- Joins the two side plates of a gripper's carriage and keeps them parallel, 94 mm apart inside.
- Each plate is 8 mm thick, with a 12 mm hole for the bar. The bar is held by an M6 screw and a 17 mm washer from outside.
- Half of the bars also carry a polyurethane stop sleeve, 28 mm outside and 30 mm long, stretched on at the middle. An air cylinder's rod end runs against it with up to 482 N at every opening.
- 500 openings an hour, two shifts.
- 160 a year, all alike.

The stop load is the one that bends the bar: 482 N × 94 / 4 = 11.3 N m at mid-span. An 18 mm round bar takes that at 20 MPa, low enough in 6061-T6 for millions of stops.

The bar is turned. Its body is 94 mm long between shoulders, and the shoulders set the distance of the plates. The spigots are 11.98 mm in diameter, to slide into the 12 mm holes, and 6 mm long. That is 2 mm short of the plate's thickness, so the washer clamps the plate against the shoulder and not the spigot's end.

Each end has an M6 thread 16 mm deep. Chamfers of 0.5 mm lead the spigots in and help the sleeve over the body.

CAD program (CadQuery, mm):

```python
"""Tie bar."""

import cadquery as cq

LEAD = 0.5  # lead-in chamfer on the ends of the spigots and the body
FIT = 0.02  # what a located shaft or spigot is under its hole
M6 = (6, 1)
RUN_OUT = 3
M6_DEPTH = 16
CHEEK_Y = 47
TIE_D = 18
SPIGOT_D = 12
SPIGOT_L = 6


def tap(z, size, depth):
    """Blind threads, and the tap drill's hole beyond them."""
    r = size[0] / 2
    d = tap_drill(size)
    bottom = z - depth - RUN_OUT
    return (
        cq.Workplane("XZ")
        .polyline([
            (0, z),
            (r, z),
            (r, z - depth),
            (d / 2, z - depth),
            (d / 2, bottom),
            (0, bottom - 0.3 * d),  # the drill's point
        ])
        .close()
        .revolve(360, (0, 0), (0, 1))
    )


def tap_drill(size):
    return round(size[0] - size[1], 1)


d = TIE_D

end = CHEEK_Y + SPIGOT_L
body = cq.Workplane("XY").circle(d / 2).extrude(CHEEK_Y, both=True).faces("<Z or >Z").edges().chamfer(LEAD)
spigots = (
    cq.Workplane("XY")
    .circle((SPIGOT_D - FIT) / 2)
    .extrude(end, both=True)
    .faces("<Z or >Z")
    .edges()
    .chamfer(LEAD)
)
thread = tap(end, M6, M6_DEPTH)

result = body.union(spigots).cut(thread).cut(thread.mirror("XY"))
```
